- Holds a removable cover flush in a window of a vehicle's end wall.
- Datum: centre of the window, on the wall's rear face.
- Wall: 8 mm mild steel. Window 374 x 122, corner radius 5.
- Cover: 8 mm steel, 372 x 120, 2.8 kg. Its countersunk M6 x 16 screws are at (±80, ±48) and (±174, 0).
- With the cover off, a hand and a connector need at least 300 x 60 of clear opening.
- The cover comes off at service only, but its threads must outlast the vehicle.
- Vibration from a concrete floor, and splashes.
- 80 a year.

The cover has to stop exactly 8 mm below the wall's outer face, which is the wall's own thickness. A flat ring welded to the rear of the wall does that with no setting.

It is laser-cut from 8 mm S235, 392 x 140 outside. It laps 9 mm behind the wall all round, enough for a fillet weld. The inside opening is 324 x 72, larger than the hand needs.

That leaves a band 34 wide. The six M6 threads lie in it 12 mm from the inner edge and 22 mm from the outer, clear of the weld. A 16 mm screw passes 8 mm of cover and fills all 8 mm of thread, more than one diameter, so no nuts or inserts are needed.

The part in OpenSCAD (millimetres):

```openscad
// End cover frame.

$fn = 96;

WALL = 8;
COVER_H = 120;
END_COVER = [372, [for (a = [-1, 1], b = [-1, 1]) [a * 80, b * 48], [-174, 0], [174, 0]]];
FRAME_LAP = 10;  // tapped frame behind a flush cover
FRAME_LIP = 24;

eps = 0.01;

w = END_COVER[0];
h = COVER_H;
screws = END_COVER[1];

module rounded_rectangle(x, y, r) {
    offset(r) square([x - 2 * r, y - 2 * r], center = true);
}

module holes(points, d) {
    for (p = points)
        translate([p[0], p[1], -WALL - eps])
            cylinder(d = d, h = WALL + 2 * eps);
}

difference() {
    translate([0, 0, -WALL])
        linear_extrude(WALL)
            difference() {
                rounded_rectangle(w + 2 * FRAME_LAP, h + 2 * FRAME_LAP, 8);
                rounded_rectangle(w - 2 * FRAME_LIP, h - 2 * FRAME_LIP, 8);
            }
    holes(screws, 6);
}
```
